A thruster stands upright on the pressure hull of an underwater vehicle, with its motor hanging inside the hull. This part joins the two and is itself part of the pressure wall. Heights are from the hull's axis.

- Hull: 6061 aluminium tube, 80 mm outside, 72.6 mm bore, with a 52.2 mm hole through its top.
- Thruster flange: 55 mm diameter, seated at height 44, square to the hull.
- Thruster spigot: 37.94 mm diameter, 8 mm long, carrying a 1.5 mm O-ring for a 38 mm bore.
- Three M3 screws on a 46 mm circle hold the flange, and are undone for service.
- The motor, 32 mm in diameter, passes through.
- Outside pressure 1.5 MPa, which also presses the thruster down with 1.7 kN; thrust 15 N either way.
- Sea water. 100 needed yearly.

The joint to the hull must be tight for good, so I weld it, and that calls for the hull's own alloy, 6061-T6. The part is a ring turned from thick tube, 52 mm outside and 18 mm high. Its lower edge lies 26 mm above the hull's axis, which is still within the thickness of the tube wall at the sides of the hole, so there is metal to weld to all round. At the crown it stands 4 mm proud.

Welding distorts the ring, so the O-ring seat is bored afterwards: 38 mm, 9 mm deep, with a taper from 39.4 mm that leads the O-ring in. Below it the bore is 34 mm, which leaves 1 mm round the motor. The top is faced in the same setting, down to height 44, so that the flange sits square; the ring is welded in 0.5 mm taller for that.

Beside the seat the wall is 7 mm thick, enough for blind M3 threads 8 mm deep that never open into the hull. Hoop stress there from the pressure on the ring itself is about 1.5 x 26 / 7 = 6 MPa. The ring also carries the hoop force of the hull wall that the hole cuts away: 1.5 x 40 x 26 = 1.6 kN on each side, over a section of 144 mm², which adds 11 MPa. Even three times the sum of 17 MPa, to allow for bending and the screw holes, is about half of the 100 MPa or so at which 6061 yields beside a weld. The ring is anodised after welding and machining.

CAD program (FreeCAD, mm):

```python
"""Turret. TIG welded into the hull tube, then faced, bored and tapped; it carries the vertical thruster.

z = 0 is the ring's lower edge, 26 mm above the hull's axis.
"""

import FreeCAD as App
import Part
from FreeCAD import Vector
from math import cos, radians, sin

TURRET_H = 18
POD_D = 52
POD_BORE = 34
SPIGOT_D = 38
SPIGOT_L = 8
FLANGE_PCD = 46
FLANGE_ANGLES = (30, 150, 270)
PITCH = {2: 0.4, 2.5: 0.45, 3: 0.5, 4: 0.7, 5: 0.8, 6: 1, 8: 1.25, 10: 1.5}


def polar(r, angle):
    return r * cos(radians(angle)), r * sin(radians(angle))


def half_section(*corners):
    """The half section of a turned piece about Z, from corners (diameter, z) or (diameter, z, chamfer)."""
    plain, points = [Vector(c[0] / 2, 0, c[1]) for c in corners], []
    for k, (corner, here) in enumerate(zip(corners, plain)):
        beside = (plain[k - 1], plain[(k + 1) % len(plain)])
        points += [here + (p - here).normalize() * corner[2] for p in beside] if len(corner) == 3 else [here]
    return Part.Face(Part.makePolygon(points + points[:1]))


def tap_drill_depth(d, depth):
    return depth + 1.6 * PITCH[d]


def bore(d, depth, mouth):
    """A hole down from the point mouth."""
    return Part.makeCylinder(d / 2, depth, mouth, Vector(0, 0, -1))


def tapped(d, depth, mouth):
    """A blind tapped hole down from the point mouth."""
    return bore(d, depth, mouth).fuse(bore(d - PITCH[d], tap_drill_depth(d, depth), mouth))


def thruster_socket(top, seat=SPIGOT_D):
    """Corners of the bore that takes a thruster's spigot, from its mouth inward."""
    mouth = SPIGOT_D + 1.4
    return [(mouth, top), (seat, top - mouth + seat), (seat, top - SPIGOT_L - 1), (POD_BORE, top - SPIGOT_L - 1)]


FLANGE_HOLES = [polar(FLANGE_PCD / 2, a) for a in FLANGE_ANGLES]


def turret_section(seat=SPIGOT_D):
    return half_section((POD_BORE, 0, 0.5), (POD_D, 0, 0.5), (POD_D, TURRET_H, 0.3), *thruster_socket(TURRET_H, seat))


turret = turret_section().revolve(Vector(0, 0, 0), Vector(0, 0, 1), 360)
for x, y in FLANGE_HOLES:
    turret = turret.cut(tapped(3, 8, Vector(x, y, TURRET_H)))

result = turret.removeSplitter()
Part.show(result)
```
